Design the thumb-worked blade of a pair of office scissors that cut paper, card and tape; 500,000 are needed a year, and they must not rust. Take the pivot centre as datum, y toward the tips, with the sliding face at z = 0 and this blade behind it. The pivot post is 4.9 mm in diameter with flats 4.2 mm apart, parallel to x, and must turn with this blade. Shut, the other edge runs from (8.5, 0) to (-6, 120) and has to be passed by 1 to 3 mm at the tip. A stop bears on this blade's back, on the line from (8.5, 0) toward (2.5, 58), about 10 mm along. The moulded handle's shank lies between the lines (-11.5, -7.5) to (-39, -41) and (6.5, -10) to (-15, -49.5). Its thumb hole is a 45.4 x 31.8 mm oval centred at (-35.7, -65), its long axis at 57 degrees to x. The thumb presses with 150 N, 72 mm from the pivot.

The post must not turn in this blade, so the pivot hole is 5 mm round with two flats 4.3 mm apart, pierced in the same stamping as the outline. The material is 2 mm 420 stainless strip, hardened to about 54 HRC and then ground.

The edge runs from (-8.5, 0) to (-7.8, 120), which gives 1.8 mm of overlap at the tips. The back tapers to a 3 mm tip with rounded corners. A cut at the very tip puts 150 x 72/120 = 90 N there, and the worst section, 100 mm out, sees about 350 MPa against a yield near 1,400.

The program draws the blade flat, as it sits when sprung against the other. Made flat, it would leave only the other blade's bow, also 0.5 mm, to press the edges together with half the force, and paper could fold between them. So after grinding it is set to a bow of 0.5 mm at the tip, measured with the blade free, curving evenly from the pivot on toward the other blade (+z). The program gives this bow as a value with a note, for the maker to work to.

The tang is cranked to follow the shank toward the thumb. Its end is hollowed to clear the thumb hole, which leaves a rounded corner on each side of the hollow. Two 4 mm holes fill with plastic and lock the handle. The first leaves 2.2 mm of steel beside it, little more than the strip's thickness.

CAD program (CadQuery, mm):

```python
"""Rear blade, drawn as it sits in the scissors: its bow is sprung flat."""

from math import radians, tan
import cadquery as cq

blade_length = 120
blade_t = 2
bow = 0.5  # at the tip of the free blade: set after grinding, evenly from the pivot on toward the other blade (+z); drawn sprung flat
rear_spine = [(8.5, 0), (2.5, 58)]
rear_edge = [(-8.5, 0), (-7.8, blade_length)]
rear_tang = [(-8.5, -7, 10), (-9.5, -15, 10), (-38, -45, 1.5), (-25, -41.5, 12), (-17.5, -48.5, 1.5), (-13.5, -37.5, 20), (7, -5.5, 10)]
rear_outline = [(*rear_spine[0], 10), (*rear_spine[1], 200), (-4.8, blade_length, 1.2), (*rear_edge[1], 1.2), *rear_tang]
key_d = 4
rear_keys = [(-7, -19.5), (-19.5, -34)]
bevels = [(0.7, 18, 19.5), (0, 60, 16.5)]  # the wide face, then the cutting edge: height at the edge, angle, start
run_out_r = 1
pivot_d = 5
pivot_flats = 4.3

keyed_hole = cq.Sketch().circle(pivot_d / 2).rect(2 * pivot_d, pivot_flats, mode="i")

corners = [corner[:2] for corner in rear_outline]
blank = cq.Sketch().polygon([*corners, corners[0]])
for x, y, r in rear_outline:
    blank = blank.reset().vertices(cq.selectors.NearestToPointSelector((x, y, 0))).fillet(r)
blank = blank.reset()

blade = (
    cq.Workplane("XY")
    .placeSketch(blank)
    .extrude(-blade_t)
    .cut(cq.Workplane("XY").placeSketch(keyed_hole).extrude(-blade_t))
    .cut(cq.Workplane("XY").pushPoints(rear_keys).circle(key_d / 2).extrude(-blade_t))
)

heel, tip = (cq.Vector(*point, 0) for point in rear_edge)
for land, angle, start in bevels:
    low, high = land - 0.1, blade_t + 0.1
    low_d, high_d = (2 * (run_out_r + (z - land) / tan(radians(angle))) for z in (low, high))
    bevel = (
        cq.Workplane(cq.Plane(heel + cq.Vector(0, 0, -low), tip - heel, (0, 0, -1)))
        .center(start + blade_length / 2, -run_out_r)
        .slot2D(blade_length + low_d, low_d)
        .workplane(offset=high - low)
        .slot2D(blade_length + high_d, high_d)
        .loft(ruled=True)
    )
    blade = blade.cut(bevel)

result = blade
```
